The foot of a 3 t hydraulic bottle jack carries all other parts and links tank, pump and ram with oil passages. Heights are from the ground, distances from the ram's axis. A cylinder (M36 x 1.5, bore 28 mm) seals on a 24 x 34 mm copper washer at 16 mm; a pump barrel (M20 x 1.5), 48 mm to the right, on a 14 x 18 mm washer at 21 mm. A 60 mm tank tube stands on a 57 x 64.6 mm gasket at 29.4 mm. Two link plates, 10 mm apart, swing on a 6 mm pin 18.5 mm up and 24.5 mm behind the barrel's axis. It also houses two 5 mm check balls, an M8 release screw on a 6 mm ball, and an overload needle with M10 adjuster on a 1.5 mm orifice. The release screw's 9.9 mm land seals with an O-ring in a 10 mm bore. An M10 cover with a 13 mm head shuts the overload bore on a 10 x 14 mm washer. A 6 mm strainer is pushed into the suction port in the tank's floor. Oil reaches 56 MPa. Under 29.4 kN the ground may see 4 MPa. 50,000 a year, used outdoors.

One sand casting in ductile iron gives foot, tank ring, bosses and link lug together, so only bores, threads, seats and faces need machining. It parts under the flat foot, with at least 1.5° draft.

- The foot plate is 82 x 114 mm: 29,400 N / 9,290 mm² = 3.2 MPa.
- Two 5 mm galleries run straight in from a pad beside the pump, 6.5 mm above the ground, which leaves 4 mm of iron below them. Their mouths are tapped M6 for plugs.
- Both ball wells lie inside the clamped part of the copper washers. The outlet well reaches 13.8 mm from the ram's axis, and the cylinder clamps from 14 mm outwards.
- The two valve bores start on one front face and slope down at 15°, so straight drills reach the low passages.
- The overload orifice is drilled in the iron itself, so there is no insert for the oil to push out.
- The lug is 9 mm wide at its foot, to stand between the link plates.

The model, in CadQuery:

```python
"""Base."""

from math import cos, radians, sin, sqrt, tan
import cadquery as cq

DRAFT = 1.5
PLATE_W, PLATE_L, PLATE_T, PLATE_R = 82, 114, 6, 8
RING_D, RING_H = 71, 31
PUMP_X, BOSS_D, BOSS_H = 48, 29.5, 38
PAD_X, PAD_W, PAD_H = 63, 21, 17
HEEL_W, HEEL_H = 26, 24
LUG_W, LUG_END, LUG_H = 9, 33, 28  # between the link plates
RIB_W, RIB_ANGLE, RIB_TOP, RIB_TOE = 7, 35, (31, 29), (64, 4)  # the ridge, as radius and height
VALVE_Y, VALVE_Z, VALVE_LEAN = -47.5, 18, 15
RELEASE_X, RELEASE_BOSS_R = -9.5, 10
OVERLOAD_X, OVERLOAD_BOSS_R = 7, 11.3
VALVE_FACE = cq.Plane(
    origin=(0, VALVE_Y, VALVE_Z),
    xDir=(1, 0, 0),
    normal=(0, -cos(radians(VALVE_LEAN)), sin(radians(VALVE_LEAN))),
)
FINE = 1.5  # pitch of the cylinder and barrel threads
POINT = 140  # drill point
TANK_FLOOR, FLOOR_D, GASKET_Z, RECESS_D = 33, 56.6, 29.4, 65
CYLINDER_FLOOR, PUMP_FLOOR = 16, 21
GALLERY_D, GALLERY_Z = 5, 6.5
PRESSURE_Y, PRESSURE_END = -4, 5
SUCTION_Y, SUCTION_X = 4.5, 22.5
GALLERIES = [(PRESSURE_Y, PRESSURE_END), (SUCTION_Y, SUCTION_X - 2)]
PLUG_D = 6
PLUG_TAP = 9
PORT_D, WELL_D, BALL_D = 3.5, 6, 5
SEAT_SINK = 0.1  # each check ball's seat is cut this deep to the ball's own radius
INLET_Y, OUTLET_X, DRAIN_Y, RETURN_Y = 3.5, 10, -6.5, -21.5
WELLS = [(PUMP_X, INLET_Y, PUMP_FLOOR, 3.5), (OUTLET_X, PRESSURE_Y, CYLINDER_FLOOR, 4.5)]  # x, y, top, depth; both lie inside the lands of the copper washers
GLAND_D, GLAND_DEPTH, GLAND_LEAD = 10, 14, 0.6
RELEASE_D = 8
RELEASE_CORE = 6.8
RELEASE_DEPTH = 30.5
RELEASE_SEAT_D, RELEASE_SEAT_L = 4, 4  # reamed
OVERLOAD_D = 10
OVERLOAD_CORE = 8.5
OVERLOAD_DEPTH = 35
RELEASE_TAP, OVERLOAD_TAP, SEAT_DRILL = 26, 24, 43  # the release screw stays in full thread as its ball beds in
COVER_BORE, COVER_DEPTH, ORIFICE_D = 15.5, 4.5, 1.5  # the orifice's edge, in the floor of the overload bore, is the poppet's seat
PORTS = [  # x, y, diameter, top, bottom
    (SUCTION_X, SUCTION_Y, WELL_D, TANK_FLOOR, GALLERY_Z + 0.5),  # tank to suction gallery
    (PUMP_X, INLET_Y, PORT_D, PUMP_FLOOR, GALLERY_Z),  # inlet seat
    (PUMP_X, PRESSURE_Y, PORT_D, PUMP_FLOOR, GALLERY_Z),  # pump to pressure gallery
    (OUTLET_X, PRESSURE_Y, PORT_D, CYLINDER_FLOOR, GALLERY_Z),  # outlet seat
    (RELEASE_X, DRAIN_Y, PORT_D, CYLINDER_FLOOR, GALLERY_Z - 1.5),  # cylinder to release seat
    (RELEASE_X, RETURN_Y, PORT_D, TANK_FLOOR, 11),  # release valve to tank
    (OVERLOAD_X, RETURN_Y, PORT_D, TANK_FLOOR, 11),  # overload valve to tank
]
CYLINDER_D = 36
BARREL_THREAD_D = 20
PIN_HOLE = 6.2
LINK_Y = 24.5
LINK_Z = 18.5


def cone(d):
    """Length of a drill's point."""
    return d / 2 / tan(radians(POINT / 2))


def seated(depth, bore, seat, ball):
    """Depth of the centre of a ball that shuts the hole in the bottom of a drilled bore."""
    return depth + cone(bore - seat) - sqrt(ball**2 - seat**2) / 2


CHECK_DEPTHS = [seated(depth, WELL_D, PORT_D, BALL_D) + SEAT_SINK for *_, depth in WELLS]


def turned(points):
    """A half section, as radius and height, revolved about z."""
    return cq.Workplane("XZ").polyline(points).close().revolve(360, (0, 0, 0), (0, 1, 0))


def drill(d, depth):
    """The room that a drill leaves, from z = 0 down."""
    return turned([(0, 3), (d / 2, 3), (d / 2, -depth), (0, -depth - cone(d))])


def rounded(width, length, r):
    """The plan of a rectangle with round corners."""
    return cq.Sketch().rect(width, length).vertices().fillet(r)


def arch(x, foot, width, height, angle, r):
    """The outline of a trapezoid that stands on y = foot, its top corners rounded."""
    inset = height / tan(radians(angle))
    outline = cq.Wire.makePolygon(
        [
            cq.Vector(x - width / 2, foot, 0),
            cq.Vector(x + width / 2, foot, 0),
            cq.Vector(x + width / 2 - inset, foot + height, 0),
            cq.Vector(x - width / 2 + inset, foot + height, 0),
        ],
        close=True,
    )
    return outline.fillet2D(r, [v for v in outline.Vertices() if v.Y > foot + height / 2])


def drafted(plan, height, edge_r, at=(0, 0)):
    """A lump of the casting: its plan drawn up with draft, the top edge rounded."""
    return (
        cq.Workplane("XY", origin=(*at, 0))
        .placeSketch(plan)
        .extrude(height, taper=DRAFT)
        .faces(">Z")
        .edges()
        .fillet(edge_r)
    )


def blended(body, lump, r, low, high):
    """The lump joined to the body, the edges where they meet between two heights rounded."""
    outlines = cq.Compound.makeCompound(body.edges().vals() + lump.edges().vals())

    def is_joint(edge):
        middle = edge.positionAt(0.5)
        if not low <= middle.z <= high:
            return False
        return outlines.distance(cq.Vertex.makeVertex(*middle.toTuple())) > 1e-3

    return body.union(lump).edges().filter(is_joint).fillet(r).clean()


def make_valve_boss():
    arches = cq.Sketch()
    for x, r in ((RELEASE_X, RELEASE_BOSS_R), (OVERLOAD_X, OVERLOAD_BOSS_R)):
        arches = arches.face(arch(x, 0, 2 * r + 2, VALVE_Z + r, 87, r - 0.5))
    arches = arches.clean().vertices(cq.selectors.NearestToPointSelector((0, VALVE_Z + 6, 0))).fillet(3)
    return (
        cq.Workplane("XZ", origin=(0, -20, 0))
        .placeSketch(arches)
        .extrude(40)
        .cut(cq.Workplane(VALVE_FACE).rect(120, 120).extrude(60))
        .faces("<Y")
        .edges("not <Z")
        .fillet(1.5)
    )


def make_rib():
    top, toe = cq.Vector(0, *RIB_TOP), cq.Vector(0, *RIB_TOE)
    section = cq.Sketch().face(arch(0, -25, RIB_W + 4, 25, 85, RIB_W / 2 - 0.3))
    return (
        cq.Workplane(cq.Plane(origin=top, xDir=(-1, 0, 0), normal=toe - top))
        .placeSketch(section)
        .extrude((toe - top).Length)
        .cut(cq.Workplane("XY", origin=(0, 0, 1)).rect(200, 200).extrude(-60))
    )


def make_base_casting():
    ring = (
        cq.Sketch()
        .circle(RING_D / 2)
        .polygon([(0, -24), (PUMP_X, -12), (PUMP_X, 12), (0, 24), (0, -24)])
        .clean()
        .vertices(cq.selectors.BoxSelector((20, -40, -1), (40, 40, 1)))
        .fillet(8)
    )
    lumps = [  # each with the radius that blends it in
        (drafted(cq.Sketch().circle(BOSS_D / 2), BOSS_H, 1.5, (PUMP_X, 0)), 3),
        (drafted(rounded(16, PAD_W, 3), PAD_H, 2, (PAD_X - 6, 0)), 2),
        (drafted(rounded(LUG_W, 26, 2), LUG_H, 1.2, (PUMP_X, LUG_END - 13)), 2),
        (drafted(rounded(15, HEEL_W, 4), HEEL_H, 3, (7 - PLATE_W / 2, 0)), 2),
        (make_valve_boss(), 2),
        *[
            (make_rib().rotate((0, 0, 0), (0, 0, 1), turn), 2)
            for turn in (RIB_ANGLE, -RIB_ANGLE, 180 + RIB_ANGLE, 180 - RIB_ANGLE)
        ],
    ]
    plate = drafted(rounded(PLATE_W, PLATE_L, PLATE_R), PLATE_T, 2)
    casting = drafted(ring, RING_H, 1.5)
    for lump, blend in lumps:
        casting = blended(casting, lump, blend, 1.5, BOSS_H)
    core = cq.Workplane("XY").box(PLATE_W - 4.5, PLATE_L - 8, PLATE_T, centered=(True, True, False))
    casting = blended(casting, core, 1.5, PLATE_T - 0.01, PLATE_T + 0.01)
    return casting.union(plate)


def placed(tool, location):
    return cq.Workplane(obj=tool.val().moved(location))


def valve_axis(x):
    """A place on the axis of one of the two valves, z pointing out of the base."""
    return cq.Location(VALVE_FACE) * cq.Location((x, 0, 0))


def make_oil_ways():
    tools = []
    # M36 x 1.5 for the cylinder and M20 x 1.5 for the barrel
    for x, d, floor in ((0, CYLINDER_D, CYLINDER_FLOOR), (PUMP_X, BARREL_THREAD_D, PUMP_FLOOR)):
        bore = turned([
            (0, 0),
            ((d - FINE) / 2, 0),
            ((d - FINE) / 2, 1.5 * FINE),
            (d / 2, 1.5 * FINE),
            (d / 2, BOSS_H),
            (0, BOSS_H),
        ])
        tools.append(bore.translate((x, 0, floor)))
    # Pressure and suction galleries, plugged at the pad
    for y, end in GALLERIES:
        gallery = turned([
            (0, 3),
            (PLUG_D / 2, 3),
            (PLUG_D / 2, -PLUG_TAP),
            (GALLERY_D / 2, -PLUG_TAP),
            (GALLERY_D / 2, end - PAD_X),
            (0, end - PAD_X - cone(GALLERY_D)),
        ])
        tools.append(placed(gallery, cq.Location((PAD_X, y, GALLERY_Z), (0, 1, 0), 90)))
    for (x, y, top, depth), ball_depth in zip(WELLS, CHECK_DEPTHS):
        tools.append(drill(WELL_D, depth).translate((x, y, top)))
        tools.append(cq.Workplane("XY", origin=(x, y, top - ball_depth)).sphere(BALL_D / 2))
    for x, y, d, top, bottom in PORTS:
        tools.append(drill(d, top - bottom).translate((x, y, top)))
    release = turned([
        (0, 2 * GLAND_LEAD),
        (GLAND_D / 2 + 3 * GLAND_LEAD, 2 * GLAND_LEAD),
        (GLAND_D / 2, -GLAND_LEAD),
        (GLAND_D / 2, -GLAND_DEPTH),
        (RELEASE_D / 2, -GLAND_DEPTH),
        (RELEASE_D / 2, -RELEASE_TAP),
        (RELEASE_CORE / 2, -RELEASE_TAP),
        (RELEASE_CORE / 2, -RELEASE_DEPTH),
        (RELEASE_SEAT_D / 2, -RELEASE_DEPTH - cone(RELEASE_CORE - RELEASE_SEAT_D)),
        (RELEASE_SEAT_D / 2, -RELEASE_DEPTH - RELEASE_SEAT_L),
        (PORT_D / 2, -RELEASE_DEPTH - RELEASE_SEAT_L),
        (PORT_D / 2, -SEAT_DRILL),
        (0, -SEAT_DRILL - cone(PORT_D)),
    ])
    tools.append(placed(release, valve_axis(RELEASE_X)))
    overload = turned([
        (0, COVER_DEPTH),
        (COVER_BORE / 2, COVER_DEPTH),
        (COVER_BORE / 2, -COVER_DEPTH),
        (OVERLOAD_D / 2, -COVER_DEPTH),
        (OVERLOAD_D / 2, -OVERLOAD_TAP),
        (OVERLOAD_CORE / 2, -OVERLOAD_TAP),
        (OVERLOAD_CORE / 2, -OVERLOAD_DEPTH),
        (ORIFICE_D / 2, -OVERLOAD_DEPTH),
        (ORIFICE_D / 2, -SEAT_DRILL),
        (0, -SEAT_DRILL - cone(ORIFICE_D)),
    ])
    tools.append(placed(overload, valve_axis(OVERLOAD_X)))

    ways = tools[0]
    for tool in tools[1:]:
        ways = ways.union(tool)
    return ways


casting, ways = make_base_casting(), make_oil_ways()
base = casting.cut(cq.Workplane("YZ", origin=(PAD_X, 0, 0)).rect(200, 200).extrude(50))
# The tank floor stands up inside the recess for the lower gasket
gasket_plane = cq.Workplane("XY", origin=(0, 0, GASKET_Z))
base = (
    base.cut(gasket_plane.circle(RECESS_D / 2).extrude(5))
    .union(cq.Workplane("XY", origin=(0, 0, GASKET_Z)).circle(FLOOR_D / 2).extrude(TANK_FLOOR - GASKET_Z))
    .cut(ways)
    .cut(
        cq.Workplane("YZ", origin=(PUMP_X, LINK_Y, LINK_Z))
        .circle(PIN_HOLE / 2)
        .extrude(LUG_W / 2 + 1, both=True)
    )
)

result = base
```
